Technicians reach a drone's power terminals through an opening in the top of the fuselage. A removable lid must close it flush and keep light rain out.

- Datum: y aft from the wing's leading edge, z up from the floor.
- Opening, seen from the side: everything above a line from y 52, z 340 to y 272, z 323, with lower corners of 10.5 mm radius.
- Body (half width, widest line z, spine z): 95, 252, 352 at y 50; 87, 255, 346 at y 150; 71, 258, 333 at y 280. The upper half is close to an ellipse.
- Two M3 button-head screws on the spine at y 60 and 263, square to the surface. The stops around them lie 1.25 mm below the outer surface.
- A 2 mm foam strip lies on a ledge 2.4 mm below the outer surface; squeeze it by a quarter to a half.
- Suction in flight is about 5 N.
- 150 needed a year.

Suction is only 5 N, but the foam pushes back harder, so stiffness matters as well as fit. Sintered PA12 gives the curved shell, its corners and its screw seats in one step, and it is then filled and painted to match the body.

The wall is 1.1 mm over the foam and over the stops on the spine. That leaves 0.15 mm above the stops, so the screws can draw the lid down, and it squeezes the foam from 2 to 1.3 mm, about a third, wherever the lid keeps its shape. A gap of 0.4 mm all round lets the lid drop in after painting.

Two screws on the spine can't hold down the sides of a plain lid. Soft closed-cell foam takes about 15 kPa to squeeze by a quarter; on a strip 6 mm wide that makes 37 N on both sides between the screws. Over their 203 mm span this would bow a 1.1 mm lid by 1.4 mm (arched section about 1700 mm⁴, modulus 1700 MPa), twice the 0.7 mm of squeeze, and the side seams would stand proud. So six more M3 screws hold each side, 37 mm apart from y 64 to 249, square to the surface and 8.5 mm above the seam, just inside the foam. The terminals' own screws still lift out past them. The price is twelve more screws to undo at each visit.

The ledge's designer is asked for a stop 8 mm across and an M3 thread at each of the twelve, in a boss no wider than 8.5 mm. These stops lie 2.15 mm below the outer surface, as the lid is thicker there.

Between the side screws a 1.1 mm lid would still give by 0.4 mm, and only 0.2 mm is free before the squeeze falls below a quarter. Inside the foam the lid is therefore 2 mm thick, 0.4 mm clear of the ledge, with round pockets for the two stops on the spine. The foam pushes with 0.09 N on each millimetre of a side, about 11 mm outside the screws. Under that, a band 25 mm wide bows by 0.02 mm from screw to screw and twists by 0.05 mm, and its thin edge bends by 0.03 mm. That is 0.1 mm in all, so the foam stays squeezed by 0.6 mm, or 30%.

A button head would rock on the curved lid. Each 3.4 mm hole therefore has a flat seat, 7.2 mm across and 0.3 mm proud of the surface. A smear of grease under each head keeps rain out of its hole.

The model, in CadQuery:

```python
"""Top hatch."""

import math
import cadquery as cq

BODY_WALL = 1.1
GAP = 0.4  # all round a hatch or cover
M3_CLEAR = 3.4
BODY = [  # y, half width, bottom, top, height of the widest line, fullness above and below it
    (-424, 5, 251, 261, 256, 2, 2),
    (-400, 26, 232, 279, 255, 2, 2.1),
    (-330, 62, 192, 310, 252, 2, 2.25),
    (-220, 87, 160, 339, 250, 2, 2.3),
    (-100, 96, 146, 352, 250, 2, 2.3),
    (50, 95, 150, 352, 252, 2.1, 2.3),
    (150, 87, 163, 346, 255, 2.2, 2.3),
    (280, 71, 182, 333, 258, 2.2, 2.3),
    (450, 53, 199, 318, 260, 2.1, 2.2),
    (650, 41, 213, 309, 262, 2, 2.1),
    (850, 33, 229, 303, 266, 2, 2),
    (1050, 28, 243, 299, 271, 2, 2),
]
NOSE_Y = BODY[0][0]
TAIL_Y = BODY[-1][0]
CUT_R = 10.5  # corners of the large openings
TOP_HATCH = ((52, 340), (272, 323))  # ends of its seam, y and z
TOP_SCREWS = (60, 263)  # y
SIDE_SCREWS, SIDE_SCREW_UP = (64, 101, 138, 175, 212, 249), 8.5  # y on each side, and height above the seam
CROWN, CROWN_IN = 2, 5  # the lid's thickness inside the foam, and how far in from the opening's edge it starts
STOP_ROOM = 4.5  # radius of the crown's pockets for the stops on the spine


def blend(rows, at):
    """The row at a station, on curves that pass through the given rows and never overshoot them."""
    rates = [[(v - u) / (b[0] - a[0]) for u, v in zip(a, b)] for a, b in zip(rows, rows[1:])]
    slopes = [rates[0], *([2 * p * q / (p + q) if p * q > 0 else 0 for p, q in zip(a, b)] for a, b in zip(rates, rates[1:])), rates[-1]]
    k = max(0, min(len(rows) - 2, sum(r[0] <= at for r in rows) - 1))
    h = rows[k + 1][0] - rows[k][0]
    t = (at - rows[k][0]) / h
    return [(1 + 2 * t) * (1 - t) ** 2 * a + t * (1 - t) ** 2 * h * p + t * t * (3 - 2 * t) * b + t * t * (t - 1) * h * q for a, b, p, q in zip(rows[k], rows[k + 1], slopes[k], slopes[k + 1])]


def stations(start, end, count, crowd=1.0):
    return [start + (end - start) * (k / (count - 1)) ** crowd for k in range(count)]


def hull_point(rows, y, angle, inset=0.0):
    """A point of a rounded hull, at an angle from its widest line and inset from its outside."""
    _, half, bottom, top, mid, above, below = blend(rows, y)
    lean = [math.hypot(1, b - a) for a, b in zip(blend(rows, y - 0.5), blend(rows, y + 0.5))]
    c, s = math.cos(math.radians(angle)), math.sin(math.radians(angle))
    n, high = (above, top - mid - inset * lean[3]) if s > 0 else (below, mid - bottom - inset * lean[2])
    r = (abs(c) ** n + abs(s) ** n) ** (-1 / n)
    return cq.Vector((half - inset * lean[1]) * r * c, y, mid + high * r * s)


def hull_section(rows, y, inset=0.0):
    points = [hull_point(rows, y, 15 * k - 90, inset) for k in range(24)]
    return cq.Wire.assembleEdges([cq.Edge.makeSpline(points, periodic=True, parameters=list(range(25)))])


def body(inset=0.0):
    past = 0.3 if inset else 0
    sections = [hull_section(BODY, y, inset) for y in stations(NOSE_Y - past, TAIL_Y + past, 31, 1.5)]
    return cq.Workplane(obj=cq.Solid.makeLoft(sections))


def body_layer(outer, inner):
    return body(outer).cut(body(inner))


def top_opening(grow=0.0):
    """All that lies above the hatch's straight seam."""
    (y0, z0), (y1, z1) = TOP_HATCH
    clear = z0 + 65
    y0, y1, z0, z1 = y0 - grow, y1 + grow, z0 - grow, z1 - grow
    return (
        cq.Workplane("YZ")
        .polyline([(y0, z0), (y1, z1), (y1, clear), (y0, clear)])
        .close()
        .extrude(200, both=True)
        .edges("|X and (not >Z)")
        .fillet(CUT_R + grow)
    )


def on_spine(y, lift=0.0):
    """On top of the fuselage, z pointing out."""
    run = hull_point(BODY, y + 1, 90) - hull_point(BODY, y - 1, 90)
    normal = cq.Vector(0, -run.z, run.y).normalized()
    return cq.Plane(hull_point(BODY, y, 90) + normal * lift, normal=normal)


def body_side(y, z):
    """Where the fuselage's left side lies at y and z."""
    _, half, bottom, top, mid, above, below = blend(BODY, y)
    n, high = (above, top - mid) if z > mid else (below, mid - bottom)
    return cq.Vector(half * (1 - (abs(z - mid) / high) ** n) ** (1 / n), y, z)


def on_side(y, z, lift=0.0):
    """On the fuselage's left side, z pointing out."""
    normal = (body_side(y + 1, z) - body_side(y - 1, z)).cross(body_side(y, z + 1) - body_side(y, z - 1)).normalized()
    return cq.Plane(body_side(y, z) + normal * lift, normal=normal)


def across(plane):
    """The same place on the other side of the aircraft."""
    origin, x_dir, z_dir = (cq.Vector(-v.x, v.y, v.z) for v in (plane.origin, plane.xDir, plane.zDir))
    return cq.Plane(origin, x_dir, z_dir)


PAD = 0.3  # flat seats for screw heads stand this much above a curved cover
TOP_SEATS = [on_spine(y, PAD) for y in TOP_SCREWS]
LEFT_SEATS = [on_side(y, blend(TOP_HATCH, y)[1] + SIDE_SCREW_UP, PAD) for y in SIDE_SCREWS]
SIDE_SEATS = [*LEFT_SEATS, *(across(seat) for seat in LEFT_SEATS)]
seats = TOP_SEATS + SIDE_SEATS

hatch = body_layer(0, BODY_WALL).intersect(top_opening(-GAP))

# a thicker crown inside the foam keeps the sides down between their screws
crown = body_layer(BODY_WALL / 2, CROWN).intersect(top_opening(-CROWN_IN))
for seat in TOP_SEATS:  # the stops on the spine reach up to the thin wall
    crown = crown.cut(cq.Workplane(seat).circle(STOP_ROOM).extrude(6, both=True))
hatch = hatch.union(crown)

for seat in seats:
    hatch = hatch.union(cq.Workplane(seat).circle(3.6).extrude(-(PAD + 0.8)))
for seat in seats:
    hatch = hatch.cut(cq.Workplane(seat).circle(M3_CLEAR / 2).extrude(4, both=True))

result = hatch
```
